This cover closes the electronics end of a robot joint. Datum: the tops of three M3 standoffs, on a 75 mm circle at 60°, 180° and 300° round the joint's axis.

- **Housing:** barrel 116 outside, 108 inside. Its slanted rim crosses the axis 15.1 below datum and rises at 22° toward 0°. A foam gasket on it must be squeezed to 2 mm.
- **Wiring:** a loop stands up to 6.5 above datum, at x from −3 to 27.
- **Screws:** M3 × 5 button heads, 5.7 across.
- **Lid:** a round lid, 93 across with a 1.2 mm edge, hides the screws. Its tape, 85 to 92.6 across and 0.5 thick, needs a flat, unbroken seat. The lid must come off for service.

People push on the cover sideways. IP54, 0 to 45 °C. 1,200 a year.

A slanted rim, screw bosses and a lid seat in one thin shell call for moulding, and 1,200 a year carries a mould. ABS is tough enough for pushes and knocks. The skirt is 2.5 mm thick with 1° of draft, and its axis is set aside by 0.4 mm so that the slanted rim still meets the barrel flush.

The top leans 11° and its edge is rounded to 5 mm. At the axis its inside lies 8.6 mm above datum, clear of the wiring.

Three bosses stand on the standoffs, which fixes the gasket's squeeze however tight the screws are. Under each head are 2 mm of plastic, so the screw gets 3 mm of thread.

The lid's recess is 1.2 deep, with a notch for a prying tool. A wall nearly square to the leaning top would overhang the mould's draw by 0.18 mm toward 0°, and couldn't be released. So the wall leans out 12° from the lid's axis, from 93.7 across at the floor to 94.2 at the top, which leaves 1° of draft there.

Four groups of five ribs, 1.2 thick, reach 3 mm into the housing with 0.15 mm of play. They centre the cap and take sideways pushes off the screws. A hand's push of 100 N toward 180° puts 87 N on each of two groups, 2.2 mm below the root of the ribs' ends. On a single end, 2 × 1.2 mm in section, that would be 240 MPa, and ABS yields at about 40. Five ends of 3 × 1.2 mm bring it down to 21 MPa, or to 35 on a rib that takes a third of the load. One broad tongue would be as strong, but the mould would need a free-standing blade behind it, 1.6 mm thick and 28 deep. The ribs pass the edge of the drive board, 100 across, with 0.6 mm to spare.

The model, in CadQuery:

```python
"""Large cap. The origin is on the joint's axis, 50.1 below the brief's datum; z points to the lid and x to 0°."""

import math
import cadquery as cq

BUTTON_HEAD = {3: (5.7, 1.65, 2)}  # ISO 7380
FOAM_FITTED = 2
r = 58
cut, slant, top, crown, lid = 35, 22, 62, 5, 46.5
rear_z, rear = 12, 4
brake_height = 16
post_circle = 37.5
WALL = 4
REAR_RECESS = 1
POST_ANGLES = (60, 180, 300)
CARRIER_FLOOR, BOARD_BOSS = 2.5, 3
CAP_POST = 5
BOARD = 1.6
SENSOR_GAP = 0.6
CAP_TILT, CAP_WALL, CAP_FLOOR, CAP_DRAFT = 11, 2.5, 2, 1
LID_RECESS = 1.2
LID_PLAY = 0.35  # round the lid, at the floor of its recess
TAB_ANGLES = [middle + step for middle in (40, 125, 235, 320) for step in (-6, -3, 0, 3, 6)]  # the five ribs of a group share a hand's push
TAB, TAB_PLAY = (3, 1.2, 3), 0.15  # radial, thick, deep
CAP_HOLE = 3.6
PRY_NOTCH = (6, 1, 2.5, 0.6, 15)  # wide, under, beside, deep, taper; lets a spudger under the lid's rim; the tape runs on unbroken behind it

# levels along the axis
rear_top = rear_z + rear
brake_z = rear_top - REAR_RECESS
brake_top = brake_z + brake_height
shaft_top = brake_top + 2.8
encoder_top = shaft_top + 2
head_z = encoder_top + SENSOR_GAP
floor_z = head_z + BOARD
floor_top = floor_z + CARRIER_FLOOR
board_z = floor_top + BOARD_BOSS
board_top = board_z + BOARD
boss_z = board_top + CAP_POST
inside = r - WALL


def tan(angle):
    return math.tan(math.radians(angle))


def polar(r, angle):
    return r * math.cos(math.radians(angle)), r * math.sin(math.radians(angle))


def leaning_plane(z, angle, offset):
    plane = cq.Plane(origin=(0, 0, z), xDir=(1, 0, tan(angle)), normal=(-tan(angle), 0, 1))
    return cq.Workplane(plane).workplane(offset=offset)


def top_plane(offset=0.0):
    return leaning_plane(top, CAP_TILT, offset)


def rim_plane():
    return leaning_plane(cut, slant, FOAM_FITTED)


def above(plane):
    """A block that fills the space above a plane."""
    return plane.rect(400, 400).extrude(200)


def cap_envelope(wall=0.0, roof=0.0):
    """The drafted skirt under the leaning top, running on below the rim; its axis stands aside so that the slanted rim is flush all round."""
    skirt = cq.Solid.makeCone(
        r - wall + r * tan(CAP_DRAFT), r - wall - r * tan(CAP_DRAFT), 2 * r, cq.Vector(0, 0, cut - r)
    )
    return (
        cq.Workplane(obj=skirt)
        .rotate((0, 0, 0), (0, 0, 1), 180)
        .translate((r * tan(slant) * tan(CAP_DRAFT), 0, 0))
        .cut(above(top_plane(-roof)))
        .faces(">Z")
        .edges()
        .fillet(crown - wall)
    )


def cap_hollows():
    """What the outside of the cap loses: the lid's recess with its pry notch, and three screw pockets under the lid.
    The recess's wall leans out by the top's tilt and the draft, so that it leaves the mould toward 0° too."""
    floor, pocket = boss_z + CAP_FLOOR, BUTTON_HEAD[3][0] / 2 + 0.25
    lid_r = lid + LID_PLAY
    recess = cq.Solid.makeCone(lid_r, lid_r + 2 * LID_RECESS * tan(CAP_TILT + CAP_DRAFT), 2 * LID_RECESS)
    hollows = cq.Workplane(obj=recess.moved(top_plane(-LID_RECESS).plane.location))

    wide, under, beside, deep, taper = PRY_NOTCH
    length, high = under + beside, 2 * LID_RECESS + deep
    spread = high * tan(taper)
    bottom = cq.Sketch().rect(length, wide).vertices().fillet(1)
    mouth = cq.Sketch().rect(length + 2 * spread, wide + 2 * spread).vertices().fillet(1 + spread)
    notch = (
        cq.Workplane("XY")
        .placeSketch(bottom, mouth.moved(cq.Location(cq.Vector(0, 0, high))))
        .loft(ruled=True)
        .translate((lid - under + length / 2, 0, 0))
    )
    hollows = hollows.union(cq.Workplane(obj=notch.val().moved(top_plane(-LID_RECESS - deep).plane.location)))

    for angle in POST_ANGLES:
        x, y = polar(post_circle, angle)
        rise = top + x * tan(CAP_TILT) - floor
        hole = cq.Solid.makeCone(CAP_HOLE / 2, CAP_HOLE / 2 + 0.05, CAP_FLOOR, cq.Vector(x, y, boss_z))
        head = cq.Solid.makeCone(pocket, pocket + rise * tan(1), rise, cq.Vector(x, y, floor))
        hollows = hollows.union(cq.Workplane(obj=head).union(cq.Workplane(obj=hole)))
    return hollows


def cap_room(ribs):
    """The inside of the cap, less its screw bosses and ribs."""
    room = cap_envelope(CAP_WALL, LID_RECESS + CAP_FLOOR)
    for angle in POST_ANGLES:
        x, y = polar(post_circle, angle)
        boss = cq.Solid.makeCone(4.7, 4.7 + 30 * tan(1), 30, cq.Vector(x, y, boss_z))
        room = room.cut(cq.Workplane(obj=boss))
    return room.cut(ribs)


def cap_ribs():
    """Ribs whose ends stand below the rim and locate the cap in the housing's bore, two groups uphill and two downhill, and take a hand's push on it."""
    radial_size, thick, deep = TAB
    edge = inside - TAB_PLAY
    above_rim = above(rim_plane())
    ribs = cq.Workplane("XY")
    for angle in TAB_ANGLES:
        rim = cut + polar(edge, angle)[0] * tan(slant)
        high = top + 15 - rim
        spread = high * tan(0.5)
        rib = (
            cq.Workplane("XY", origin=(edge - radial_size + 4, 0, rim - deep))
            .rect(8, thick)
            .workplane(offset=high)
            .rect(8 + 2 * spread, thick + 2 * spread)
            .loft(ruled=True)
            .rotate((0, 0, 0), (0, 0, 1), angle)
        )
        wall = (
            cq.Workplane("XY")
            .box(10, 2 * thick, 8 * deep, centered=(False, True, True))
            .rotate((0, 0, 0), (0, 1, 0), CAP_DRAFT)
            .translate((edge, 0, rim))
            .rotate((0, 0, 0), (0, 0, 1), angle)
            .cut(above_rim)
        )
        ribs = ribs.union(rib.cut(wall))
    return ribs


ribs = cap_ribs()
tabs = ribs.cut(above(rim_plane()))

result = (
    cap_envelope()
    .intersect(above(rim_plane()))
    .cut(cap_room(ribs))
    .union(tabs)
    .cut(cap_hollows())
)
```
